Design the small toothed pulley for the two servo drives of a tilting rotary table. It sits on the motor's shaft and turns a 44-tooth pulley at half its speed, through a 5 mm pitch (5M) belt 15 mm wide.

All distances are from the motor's flange face. The shaft is 19 mm in diameter and ends at 37 mm. Its 6 mm key has round ends, lies between 13 and 33 mm, and stands 12 mm from the shaft's axis. The belt runs between 11 and 26 mm. The large pulley has a flange only on the side toward the motor, so this one must stop the belt from wandering outward. The belt is already on the large pulley when this one is fitted, and the fitter reaches it only from the shaft's end.

The larger motor gives 6 Nm, and top speed is 1,680 rpm. The drive is enclosed and dry. Keep within 50 mm across and between 8 and 42 mm. Yearly need: 600.

Half speed from a 44-tooth pulley means 22 teeth here, on a pitch diameter of 35.0 mm. The belt then pulls with 6 Nm / 0.0175 m = 343 N.

I turn the pulley from 6061-T6 aluminium and hard anodise it, because the belt rubs on the teeth. The tooth gaps are 3.4 mm round and 2.1 mm deep, so they can be drilled. Their tips are rounded to 0.5 mm.

The single flange, 39 mm across, is on the outer side, opposite the large pulley's. The inner end is open, so the pulley slides into the waiting belt.

The 19.02 mm bore has a broached keyway. The key carries 6 Nm / 0.0095 m = 632 N. Over its 14 mm straight length and 2.5 mm height that is 18 MPa.

A 33 mm hub stands out beyond the flange. Its M5 set screw, a quarter turn from the key, can be reached with the belt in place and stops the pulley from sliding along the shaft.

The part in build123d (millimetres):

```python
"""Motor pulley. z = 0 is its inner end, 10.5 mm from the motor's flange face, and z points outward along the shaft."""

from dataclasses import dataclass
from math import pi
from build123d import *

FIT = 0.02
SHAFT_D = 19
BELT_PITCH = 5
SMALL_TEETH = 22
CORD = 0.57
PULLEY_W = 16
PULLEY_HUB = 33
PULLEY_L = 26
GAP_D, GAP_DEPTH, TIP_R = 3.4, 2.1, 0.5                  # 5M groove
FEATHER_W = 6
KEYWAY_TO = 12.3
Y = Vector(0, 1, 0)
Z = Vector(0, 0, 1)
G18, G14, G12 = 9.73, 13.16, 20.96                       # pipe threads G1/8, G1/4, G1/2
PITCH = {3: 0.5, 4: 0.7, 5: 0.8, 6: 1, 8: 1.25, 10: 1.5, G18: 0.907, G14: 1.337, G12: 1.814}
CLEAR = {3: 3.2, 4: 4.5, 5: 5.5, 6: 6.6, 8: 9, 10: 11}


@dataclass
class Holes:
    """Like holes: mouths, the way out of the metal, diameter and depth; thread length, counterbore (d, depth)."""
    at: list
    out: Vector
    d: float
    depth: float
    thread: float = 0
    seat: tuple = ()
    ream: bool = False
    fine: float = 0

    @property
    def pitch(self):
        return self.fine or PITCH[self.d]

    @property
    def drill(self):
        core = self.d - self.pitch if self.thread else self.d
        return core if self.ream else round(core + 0.01, 1) if core < 13 else round(2 * core) / 2

    def places(self, lift=0):
        return [Plane(Vector(p) + self.out * lift, z_dir=self.out).location for p in self.at]

    def through(self, thickness, seat=(), gap=0):
        """The clearance holes of the piece that is screwed on here."""
        return Holes([Vector(p) + self.out * (gap + thickness) for p in self.at], self.out, CLEAR[self.d], thickness, seat=seat)


SET_SCREW = Holes([(0, PULLEY_HUB / 2, 21.8)], Y, 5, 8, 8)


def drill(*patterns):
    cutters = []
    for h in patterns:
        tool = Solid.make_cylinder(h.drill / 2, h.depth, Plane((0, 0, 0), z_dir=-Z))
        for d, depth in ([(h.d, h.thread)] if h.thread else []) + ([h.seat] if h.seat else []):
            tool += Solid.make_cylinder(d / 2, depth, Plane((0, 0, 0), z_dir=-Z))
        cutters += [tool.moved(place) for place in h.places()]
    add(cutters, mode=Mode.SUBTRACT)


def steps(start, *lands):
    """The (r, z) corners of a stepped shaft or bore; each land is (diameter, where it ends)."""
    starts = [start] + [end for _, end in lands]
    return [(d / 2, z) for (d, end), begin in zip(lands, starts) for z in (begin, end)]


def turned(outside, inside=None, mode=Mode.ADD):
    inside = inside or [(0, outside[0][1]), (0, outside[-1][1])]
    revolve(Face(Wire.make_polygon([(r, 0, z) for r, z in outside + inside[::-1]])), Axis.Z, mode=mode)


def pulley_d(teeth):
    return BELT_PITCH * teeth / pi - 2 * CORD


def pulley_section(teeth, stock):
    """Each has one flange; the two of a belt guide it from opposite sides. Both hubs face outward, where a key reaches their screws."""
    rim, flange, hub = (pulley_d(teeth) + stock, PULLEY_W), round(pulley_d(teeth) + 5), (PULLEY_HUB, PULLEY_L)
    outside = steps(0, rim, (flange, PULLEY_W + 1.5), hub) if teeth == SMALL_TEETH else steps(-3.5, (flange, 0), rim, hub)
    return outside, steps(outside[0][1], (SHAFT_D + FIT, PULLEY_L))


def gap_circle(teeth):
    return pulley_d(teeth) - 2 * GAP_DEPTH + GAP_D


teeth = SMALL_TEETH

with BuildPart() as p:
    with BuildSketch() as s:
        Circle(pulley_d(teeth) / 2)
        with PolarLocations(gap_circle(teeth) / 2, teeth):
            Circle(GAP_D / 2, mode=Mode.SUBTRACT)
        fillet(s.vertices(), TIP_R)
        Circle(SHAFT_D / 2 + 1, mode=Mode.SUBTRACT)
    extrude(amount=PULLEY_W)
    turned(*pulley_section(teeth, -3 * GAP_DEPTH))
    Box(KEYWAY_TO, FEATHER_W, 2 * PULLEY_L, align=(Align.MIN, Align.CENTER, Align.CENTER), mode=Mode.SUBTRACT)
    drill(SET_SCREW)

result = p.part
```
